This is the right-hand skin of an octagonal indoor robot, around aluminium frame plates 844 mm across flats, 45 to 480 mm above the floor; it runs from 32 mm right of the rear centre to 55 mm short of the front diagonal's middle, where a 32 mm scanner slot centred at 184 ends. In mm right of each face's middle, seen from outside, and above the floor, it serves on the side a wheel hub 0/100 behind a 264 x 166 cover (M5, ±121/115), pivot reaming −100/85, antenna lead −40/455 and M8 clip 65/413; on the rear diagonal a fan −90/300 (screws 71.5 square), M16 release 0/240, 22 mm lamp −135/458, bumper lead 97/152 and M8 clip −10/413; on the rear a 22 mm stop switch 130/435 (screws 56 square), M4 screws 100/195, 100/232, 88/268, 88/342 and a contact nut 50/206. Castors swing below 128 at the tail; 60 are needed yearly.

Nearly everything asked of this wall is a hole in the right place, so I cut it flat by laser and fold it afterwards. Three 45° folds with a 4 mm inside radius bring it round the frame, and 60 a year justify no press tool. It is 3 mm 5052-H32, which folds well and welds to the aluminium plates.

The wheel opening is 220 mm wide and reaches 196 mm above the floor, so the cover overlaps it by 22 mm at each side and 12 mm at the top. A 32 mm scallop at its rear edge lets the reamer in to the pivot, and the cover hides that too. Cover screws go into pressed-in nuts, because 3 mm of sheet holds few threads.

At the tail the lower edge rises at 25° to 128 mm, clear of the castors. The front edge has a half-round notch of 32 mm diameter, which forms the end of the scanner's slot.

The part in FreeCAD (millimetres):

```python
"""Right wall. The origin lies on the floor at the octagon's centre; the nose points to -y, the right side to -x."""

import math
import FreeCAD as App
import Part
from FreeCAD import Vector

SHEET = 3
SHEET_R = 4
CLEAR = {4: 4.5, 8: 9}
CLINCH_HOLE = {4: 5.4, 5: 6.4}
HALF = 850 / 2
INNER = HALF - SHEET
REAR, REAR_RIGHT, RIGHT, FRONT_RIGHT = range(90, 270, 45)
SKIRT_Z, WALL_TOP = 45, 480
SLOT_Z, SLOT_H = 184, 32
SEAM_U = 55
REAR_SEAM_X = -32
TAIL_U, TAIL_SLOPE = 45, 25  # the skirt rises from here to clear the rear castors
ARCH_W, ARCH_TOP = 220, 196
REAMER_WAY = 32  # a scallop in each arch, behind the wheel cover, lets drill and reamer in to the rocker's pivot
WHEEL_COVER_SCREWS = [(-121, 115), (121, 115)]
CLIP_Y = -65
CLIP_U = 10
CLIP_Z = 413
EDGE_LEAD_U, EDGE_LEAD_Z = 97, 152
COAX_Y = 40
COAX_Z = 455
FAN_PITCH = 71.5
FAN_BORE = 76
FAN_AT = (-90, 300)
VEE_Z = 305
VEE_SCREWS = [(88, z) for z in (-37, 37)]
CARRIER_Z = 170
CARRIER_SCREWS = [(100, z) for z in (25, 62)]
BAR_Z = 36
BAR_SCREWS = [(50, 0)]
BAR_NUT_HOLE = 20
STOP_AT, PANEL_HOLE = (130, 435), 22.3  # IEC 60947-5-1 panel hole
SWITCH_SCREWS = [(u, z) for u in (-28, 28) for z in (-28, 28)]
LAMP_AT = (-135, 458)
SMALL_HOLE = 16.2
RELEASE_AT = (0, 240)
PIVOT_Y, PIVOT_Z = 100, 85  # behind the wheel's axle, and above the floor
CASTOR_H = 128


def facet(way):
    """The outside of a facet, with its origin on the floor."""
    a = math.radians(way)
    turn = App.Rotation(Vector(0, 0, 1), way + 90) * App.Rotation(Vector(1, 0, 0), 90)
    return App.Placement(Vector(HALF * math.cos(a), HALF * math.sin(a), 0), turn)


def moved(spots, by):
    return [(u + by[0], v + by[1]) for u, v in spots]


def prism(points, direction):
    """Extrudes a polygon."""
    return Part.Face(Part.makePolygon(points + points[:1])).extrude(direction)


def octagon(apothem, radius):
    """An octagonal column with rounded corners, as high as the wall."""
    r = apothem / math.cos(math.radians(22.5))
    angles = [math.radians(22.5 + 45 * i) for i in range(8)]
    height = WALL_TOP - SKIRT_Z
    column = prism([Vector(r * math.cos(a), r * math.sin(a), SKIRT_Z) for a in angles], Vector(0, 0, height))
    upright = [e for e in column.Edges if e.BoundBox.ZLength > height / 2]
    return column.makeFillet(radius, upright)


def pad(way, corners, depth):
    """A polygon on a facet, extruded inwards."""
    shape = prism([Vector(u, z, SHEET) for u, z in corners], Vector(0, 0, -depth - SHEET))
    return shape.transformed(facet(way).toMatrix())


def drill(way, spots, d):
    """A cylinder through the sheet at each spot of a facet."""
    matrix = facet(way).toMatrix()
    return [Part.makeCylinder(d / 2, 3 * SHEET, Vector(u, z, -2 * SHEET)).transformed(matrix) for u, z in spots]


def arch(way):
    block = Part.makeBox(ARCH_W, 2 * ARCH_TOP, 3 * SHEET, Vector(-ARCH_W / 2, -ARCH_TOP, -2 * SHEET))
    corners = [e for e in block.Edges if e.BoundBox.ZLength > SHEET]
    return block.makeFillet(25, corners).transformed(facet(way).toMatrix())


def seam(way, u):
    """Two points in plan, inside and outside the wall, on a seam."""
    return [facet(way).multVec(Vector(u, 0, out)) for out in (-50, 200)]


FAN_SCREWS = [(a * FAN_PITCH / 2, b * FAN_PITCH / 2) for a in (-1, 1) for b in (-1, 1)]

skin = octagon(HALF, SHEET_R + SHEET).cut(octagon(INNER, SHEET_R))
side = [
    Vector(REAR_SEAM_X, 2 * HALF, 0),
    Vector(REAR_SEAM_X, 0, 0),
    *seam(FRONT_RIGHT, -SEAM_U),
    Vector(-2 * HALF, 0, 0),
    Vector(-2 * HALF, 2 * HALF, 0),
]
wall = skin.common(prism(side, Vector(0, 0, WALL_TOP)))

tail = (CASTOR_H - SKIRT_Z) / math.tan(math.radians(TAIL_SLOPE)) - TAIL_U
wall = wall.cut(pad(REAR_RIGHT, [(TAIL_U, SKIRT_Z), (-tail, CASTOR_H), (-HALF, CASTOR_H), (-HALF, SKIRT_Z)], 40))
w = HALF * 0.9 / 2
wall = wall.cut(pad(REAR, [(-w, 0), (w, 0), (w, CASTOR_H), (-w, CASTOR_H)], 40))
wall = wall.cut(arch(RIGHT))

holes = drill(FRONT_RIGHT, [(-SEAM_U, SLOT_Z)], SLOT_H)

holes += drill(RIGHT, [(-PIVOT_Y, PIVOT_Z)], REAMER_WAY)
holes += drill(RIGHT, WHEEL_COVER_SCREWS, CLINCH_HOLE[5])
holes += drill(RIGHT, [(-CLIP_Y, CLIP_Z)], CLEAR[8])
holes += drill(RIGHT, [(-COAX_Y, COAX_Z)], 12)

holes += drill(REAR_RIGHT, [(-CLIP_U, CLIP_Z)], CLEAR[8])
holes += drill(REAR_RIGHT, [(EDGE_LEAD_U, EDGE_LEAD_Z)], 20)
holes += drill(REAR_RIGHT, [LAMP_AT], PANEL_HOLE)
holes += drill(REAR_RIGHT, [RELEASE_AT], SMALL_HOLE)
holes += drill(REAR_RIGHT, [FAN_AT], FAN_BORE)
holes += drill(REAR_RIGHT, moved(FAN_SCREWS, FAN_AT), CLEAR[4])

holes += drill(REAR, [STOP_AT], PANEL_HOLE)
holes += drill(REAR, moved(SWITCH_SCREWS, STOP_AT) + moved(CARRIER_SCREWS, (0, CARRIER_Z)), CLEAR[4])
holes += drill(REAR, moved(VEE_SCREWS, (0, VEE_Z)), CLINCH_HOLE[4])
holes += drill(REAR, moved(BAR_SCREWS, (0, CARRIER_Z + BAR_Z)), BAR_NUT_HOLE)

result = wall.cut(holes).removeSplitter()
Part.show(result)
```
